- Holds a bundle of power and signal wires along a frame beam of a manned multirotor.
- Datum: a 4.1 hole in the beam's 2 mm wall, for a 4 mm blind rivet with an 8 head. The narrowest face it goes on is 25 wide.
- The wires run parallel to the beam. The largest bundle of power wires is 14 wide across the face and reaches up to 34 off it; two 3 mm signal leads run beside it.
- The rivet tool comes square to the face and needs 8 clear round the hole's axis.
- The wires get warm and vibrate, and their insulation mustn't chafe.
- Wires are threaded in from the end, before their plugs are fitted.
- 100 a year.

At 100 a year a mould wouldn't pay, so the clip is printed in PA12. Nylon is tough, insulates, and is kind to a wire's jacket.

The wires are threaded in from the end, so the loop can be closed, with no latch to shake open. It is 18 x 40 inside, which passes the 14 x 34 bundle with some room for signal leads. Walls of 2 make it 22 wide, within the 25 face. The band is 10 long, and the inside corners are rounded at 2. The loop's inner edges at both mouths are rounded at 1, as square ones would chafe the vibrating wires. On the rivet's side the floor has no edge, as it runs on level into the tab.

The rivet sits on a tab beside the loop. The loop begins 14 from the rivet's axis, so the tool comes down freely. The tab is 14 wide and 2 thick and runs on under the loop as its floor. With the beam's wall the rivet grips 4 in all. The 4.8 hole gives the rivet some play. The wires pass over the rivet, and its head stands about 1.5 above the loop's floor, so a bare wire that lies there would chafe on it. Power wires and signal leads therefore share a braided polyester sleeve, 0.5 thick and 50 long, which covers them from the tab's end through the loop, with 10 over at each end for a cable tie. It is slipped on before the plugs are fitted. With the leads laid over the power wires, the sleeved bundle is 14 + 2 x 0.5 = 15 wide and reaches 34 + 3 + 0.5 = 37.5 off the face, inside the loop's 18 and under its roof, 42 off the face. A lead beside the power wires would make it 14 + 3 + 2 x 0.5 = 18 wide, which leaves no play in the loop, so both leads go on top.

The model, in build123d:

```python
"""Loom clip. The origin is at its rivet; the wires run along x, in a sleeve that keeps them off the rivet's head."""

from build123d import *

RIVET_HOLE = 4.8
CLIP_IN, CLIP_W, CLIP_WALL, CLIP_TAB = (18, 40), 10, 2, 20
CLIP_OFFSET = CLIP_TAB - 6 + CLIP_W / 2  # from its rivet to the middle of its loop
CLIP_MOUTH_R = 1  # spares the wires' insulation

with BuildPart() as clip:
    with BuildSketch(Plane.YZ.offset(CLIP_OFFSET)):
        with Locations((0, CLIP_IN[1] / 2 + CLIP_WALL)):
            RectangleRounded(CLIP_IN[0] + 2 * CLIP_WALL, CLIP_IN[1] + 2 * CLIP_WALL, 4)
            RectangleRounded(*CLIP_IN, 2, mode=Mode.SUBTRACT)
    extrude(amount=CLIP_W / 2, both=True)
    fillet([edge for mouth in clip.faces().filter_by(Axis.X) for edge in mouth.inner_wires()[0].edges()], CLIP_MOUTH_R)
    with BuildSketch():
        with Locations((-6, 0)):
            Rectangle(CLIP_TAB + CLIP_W / 2, 14, align=(Align.MIN, Align.CENTER))  # ends under the loop's middle, clear of the far mouth's rounding
        Circle(RIVET_HOLE / 2, mode=Mode.SUBTRACT)
    extrude(amount=CLIP_WALL)

result = clip.part
```
